An intermediate gear is needed between the handle and the roller drive of a small music movement. It turns with a steel shaft whose hexagon measures 2.5 mm across flats, between two fixed plates 7.5 mm apart. Measured from the front plate, the nylon gear that drives it has its teeth from 3.3 to 5.3 mm: 21 teeth, module 0.6, 20°, on an axis 12.9 mm away. That driving gear slides back by 0.6 mm when the handle is turned the wrong way, and must stay in mesh. The plates also limit the shaft's end play, through this part. The torque is up to 76 N mm, in ordinary rooms, and 100,000 a year are wanted.

With 12.9 mm between axes, the gear has 2 × 12.9 / 0.6 − 21 = 22 teeth. It is injection moulded in acetal, which runs well against nylon and suits this volume without cutting any teeth.

The toothed rim is 2 mm wide and in line with its mate, so 1.4 mm still engages when the mate slides back. The tooth load is 76 / 6.6 = 11.5 N, or about 29 MPa at the root, less than half of acetal's yield. Each root has a 0.21 mm radius.

Hubs of 4.2 mm diameter extend 3.1 mm forward and 2.1 mm back. Together with the rim they fill 7.2 mm of the 7.5 mm between the plates. The front plate is bent in to set the end play, so the gear itself limits it and no washers are needed.

The bore is a hexagon 2.45 mm across flats, a light press on the shaft. The flats carry the torque along the whole length.

The part in CadQuery (millimetres):

```python
"""Middle gear. z = 0 is the front end of its hub, 0.2 mm behind the front plate, and z runs toward the back plate."""

from math import acos, cos, hypot, pi, radians, sin, tan
import cadquery as cq


def polar(r, angle, centre=(0, 0)):
    return centre[0] + r * cos(radians(angle)), centre[1] + r * sin(radians(angle))


COARSE = 0.6
MIDDLE_TEETH = 22
BACKLASH = 0.1
ROOT_FILLET = 0.35  # radius at the root of every gear tooth, in modules
FACE = 2
FLOAT = 0.2
GRIP = 0.05
BRACKET_T = 1.2
ARM_Y = -52.2
BACK_Y = -43.5
PIN_HEX = 2.5  # across the flats that key the middle gear
GEAR_Y = -47.7  # front of the crank gear's and middle gear's teeth
MIDDLE_Y, MIDDLE_END = ARM_Y + BRACKET_T + FLOAT, BACK_Y - FLOAT / 2
MIDDLE_HUB_D, MIDDLE_HUB_L = 4.2, GEAR_Y - MIDDLE_Y


def gear(module, teeth, length, shift=0):
    """Involute gear, 20 degrees, with a tooth on +x."""
    pitch, pressure = module * teeth / 2, radians(20)
    base, root, tip = pitch * cos(pressure), pitch + module * (shift - 1.25), pitch + module * (shift + 1)
    low = max(base, root)

    def flank(r, side, turn):
        roll = acos(min(1, base / r))
        half = (module * (pi / 2 + 2 * shift * tan(pressure)) - BACKLASH / 2) / (2 * pitch)
        return polar(r, turn + side * 180 / pi * (half + tan(pressure) - pressure - tan(roll) + roll))

    outline = cq.Workplane("XY").moveTo(*flank(root, -1, 0))
    for i in range(teeth):
        turn = i * 360 / teeth
        outline = (
            outline.lineTo(*flank(low, -1, turn))
            .threePointArc(flank((low + tip) / 2, -1, turn), flank(tip, -1, turn))
            .threePointArc(polar(tip, turn), flank(tip, 1, turn))
            .threePointArc(flank((low + tip) / 2, 1, turn), flank(low, 1, turn))
            .lineTo(*flank(root, 1, turn))
            .threePointArc(polar(root, turn + 180 / teeth), flank(root, -1, turn + 360 / teeth))
        )
    return (
        outline.close()
        .extrude(length)
        .edges("|Z")
        .filter(lambda e: hypot(e.Center().x, e.Center().y) < root + 0.001)
        .fillet(ROOT_FILLET * module)
    )


wheel = (
    cq.Workplane("XY")
    .circle(MIDDLE_HUB_D / 2)
    .extrude(MIDDLE_END - MIDDLE_Y)
    .union(gear(COARSE, MIDDLE_TEETH, FACE).translate((0, 0, MIDDLE_HUB_L)))
)
bore = (
    cq.Workplane("XY")
    .polygon(6, (PIN_HEX - GRIP) / cos(pi / 6))
    .extrude(MIDDLE_END - MIDDLE_Y)
)

result = wheel.cut(bore)
```
